This partition keeps steam and wash water from a rice machine's motors and electrics behind it. Coordinates: x from mid-width, y back from the front, z above the counter.

- Side walls: 266 apart; M4 screws at y/z 286/89, 425/89, 206/205, 315/361.
- Keep clear: a roller to y 180; rails to z 73; a hopper back rising at 45° from y 165.5, z 250.
- Front carries: 10 mm rods through at x ±116, z 89, with M4 screws 11 either side; a drive on M4 at x ±30, z 117 and 203, loading it with 600 N vertically.
- Floor carries, at x/y: motor, M4, 25/331 and 25/371, adjustable ±2 in y; M3 at −99/412, −21/412, 53/402, 87/402; earth M4, 30/425.
- Rear panel at y 465; its niche, 62 wide at x 83, reaches y 448.
- A rib presses a 12 mm seal at y 341, z 401.
- 1,500 yearly.

Every seam is a possible leak, so floor, front, roof and ridge are one sheet of 2 mm 304, laser cut and bent. Toward the wet side only its side edges, the ridge and the holes are left to seal.

The front stands at y 192, 12 behind the roller, and the floor's underside at z 75, over the rails. From z 258 the roof leans back at 45°, parallel to the hopper and about 13 mm from it, which gives the motors all the room there is. A ridge flange 19 wide carries the seal.

The sheet is 265.6 wide, and its tabs measure 266 over their outsides, so they lie on the walls. There are four on each side, 26 by 22, with holes for clinch nuts, so the screws go in from outside. The drive's 600 N puts 150 N of shear on each of its four screws. Rod holes are 10.6, the motor's holes are slots, and the floor's rear edge is notched round the niche.

The model, in CadQuery:

```python
"""Bulkhead. Floor, front and sloping roof of the dry room, in one sheet."""

import math
import cadquery as cq


def polar(centre, distance, degrees):
    return centre[0] + distance * math.cos(math.radians(degrees)), centre[1] + distance * math.sin(math.radians(degrees))


def bearing_of(a, b):
    return math.degrees(math.atan2(b[1] - a[1], b[0] - a[0]))


LEFT, RIGHT = -1, 1
BAY = 133  # half the width between the inner walls
DEPTH = 468
SKIN = 3
SEAM = 0.4
INLET_X = 83
NICHE_HALF = 28
NICHE_DEPTH = 22
LEDGE = 5
SHEET = 2
FLOOR, BULKHEAD_Y, BULKHEAD_KNEE, BULKHEAD_TOP, TAB_HEIGHT = 75, 192, 258, 397, 22
RIDGE = (BULKHEAD_Y + BULKHEAD_TOP - BULKHEAD_KNEE, BULKHEAD_TOP)
RIDGE_FLANGE = 19
BULKHEAD_SCREWS = [(286, FLOOR + 14), (425, FLOOR + 14), (BULKHEAD_Y + 14, 205), polar(polar((BULKHEAD_Y, BULKHEAD_KNEE), 160, 45), 14, -45)]
CLEAR = {3: 3.4, 4: 4.5, 5: 5.5, 6: 6.6}
CLINCH = {3: (4.2, 6.3, 1.5), 4: (5.4, 7.9, 2), 6: (8.7, 11, 4)}  # shank, body and height of a self-clinching nut
SCREW_Z = (113, 207)
BRACKET_FLANGE = 8
BRACKET_SCREWS = [(x, z) for x in (-30, 30) for z in (SCREW_Z[0] + BRACKET_FLANGE / 2, SCREW_Z[1] - BRACKET_FLANGE / 2)]
ROD_X = 116
ROD_Z = 89
ROD_D = 10
CROSSHEAD_Y = 237
GUIDE_SCREW_X = 11
THROW = 10
CONROD = 99
CRANK_Z = 114
CUTTER_MOTOR_X = 43
CRANK_AXIS = (CROSSHEAD_Y + math.sqrt((CONROD + THROW) ** 2 - (CRANK_Z - ROD_Z) ** 2), CRANK_Z)
CUTTER_FOOT_SCREWS, CUTTER_SETTING = [(CUTTER_MOTOR_X - 18, CRANK_AXIS[0] + y) for y in (-12, 28)], 2
SUPPLY_AT = (-60, 412)
SUPPLY_HOLES = [(-39, 0), (39, 0)]
EARTH_AT = (30, 425)
FUSE_AT = (70, 402)
FUSE_PITCH = 34


def bent(points, thickness, radius):
    """The section of a bent strip. The points run along one face; the metal lies to the left of them, and so do all bends."""
    ways = [bearing_of(a, b) for a, b in zip(points, points[1:])]
    near, far = [points[0]], [polar(points[0], thickness, ways[0] + 90)]
    bends = []
    for p, a, b in zip(points[1:], ways, ways[1:]):
        turn = (b - a + 180) % 360 - 180
        inside = polar(p, thickness / math.cos(math.radians(turn / 2)), a + turn / 2 + 90)
        near.append(p)
        far.append(inside)
        bends += [(p, radius + thickness), (inside, radius)]
    corners = [*near, points[-1], polar(points[-1], thickness, ways[-1] + 90), *far[::-1]]
    section = cq.Sketch().polygon([*corners, corners[0]])
    for (u, v), r in bends:
        section = section.reset().vertices(cq.selectors.NearestToPointSelector((u, v, 0))).fillet(r)
    return section.reset()


def flange(body, corner, outward, up, length, height, thickness):
    """Add a flange with its reliefs. corner: the middle of its outside corner line."""
    plane = cq.Plane(origin=corner, xDir=outward, normal=cq.Vector(*outward).cross(cq.Vector(*up)))
    root = -2 * thickness - 1.5
    relief = (
        cq.Workplane(plane)
        .workplane(offset=-length / 2 - thickness)
        .moveTo(root, -0.1)
        .rect(thickness - root, thickness + 0.2, centered=False)
        .extrude(length + 2 * thickness)
    )
    tab = (
        cq.Workplane(plane)
        .workplane(offset=-length / 2)
        .placeSketch(bent([(root, 0), (0, 0), (0, height)], thickness, thickness))
        .extrude(length)
    )
    return body.cut(relief).union(tab)


def pair(centre, pcd, degrees=0):
    return [polar(centre, pcd / 2, degrees + turn) for turn in (0, 180)]


SUPPLY_SCREWS = [(SUPPLY_AT[0] + x, SUPPLY_AT[1] + y) for x, y in SUPPLY_HOLES]
FLOOR_BACK = DEPTH - SKIN - SEAM
FLOOR_NOTCH_HALF, FLOOR_NOTCH_DEPTH, FLOOR_NOTCH_R = NICHE_HALF + 4, NICHE_DEPTH - LEDGE, 3  # round the inlet's niche

half, knee = BAY - 0.2, (BULKHEAD_Y, BULKHEAD_KNEE)
profile = bent([polar(RIDGE, RIDGE_FLANGE, 0), RIDGE, knee, (BULKHEAD_Y, FLOOR), (FLOOR_BACK, FLOOR)], SHEET, SHEET)
sheet = cq.Workplane("YZ", origin=(-half, 0, 0)).placeSketch(profile).extrude(2 * half)

# side flanges and their clinch nuts
for side in (LEFT, RIGHT):
    for (y, z), up in zip(BULKHEAD_SCREWS, (90, 90, 0, -45)):
        sheet = flange(sheet, (side * BAY, *polar((y, z), -14, up)), (side, 0, 0), (0, *polar((0, 0), 1, up)), 26, TAB_HEIGHT, SHEET)
sheet = sheet.cut(
    cq.Workplane("YZ", origin=(-BAY - 1, 0, 0)).pushPoints(BULKHEAD_SCREWS).circle(CLINCH[4][0] / 2).extrude(2 * BAY + 2)
)

# notch round the inlet
notch_y = FLOOR_BACK - FLOOR_NOTCH_DEPTH
sheet = sheet.cut(
    cq.Workplane("XY", origin=(INLET_X, notch_y, FLOOR))
    .box(2 * FLOOR_NOTCH_HALF, DEPTH + 5 - notch_y, SHEET, centered=(True, False, False))
    .edges("|Z")
    .fillet(FLOOR_NOTCH_R)
)

# holes in the front
front = cq.Workplane("XZ", origin=(0, BULKHEAD_Y + SHEET, 0))
guide_screws = [p for side in (LEFT, RIGHT) for p in pair((side * ROD_X, ROD_Z), 2 * GUIDE_SCREW_X)]
sheet = sheet.cut(front.pushPoints(pair((0, ROD_Z), 2 * ROD_X)).circle((ROD_D + 0.6) / 2).extrude(SHEET))
sheet = sheet.cut(front.pushPoints([*BRACKET_SCREWS, *guide_screws]).circle(CLEAR[4] / 2).extrude(SHEET))

# holes in the floor
floor = cq.Workplane("XY", origin=(0, 0, FLOOR))
sheet = sheet.cut(floor.pushPoints(CUTTER_FOOT_SCREWS).slot2D(2 * CUTTER_SETTING + CLEAR[4], CLEAR[4], 90).extrude(SHEET))
sheet = sheet.cut(floor.pushPoints([EARTH_AT]).circle(CLEAR[4] / 2).extrude(SHEET))
sheet = sheet.cut(floor.pushPoints([*SUPPLY_SCREWS, *pair(FUSE_AT, FUSE_PITCH)]).circle(CLEAR[3] / 2).extrude(SHEET))

result = sheet
```
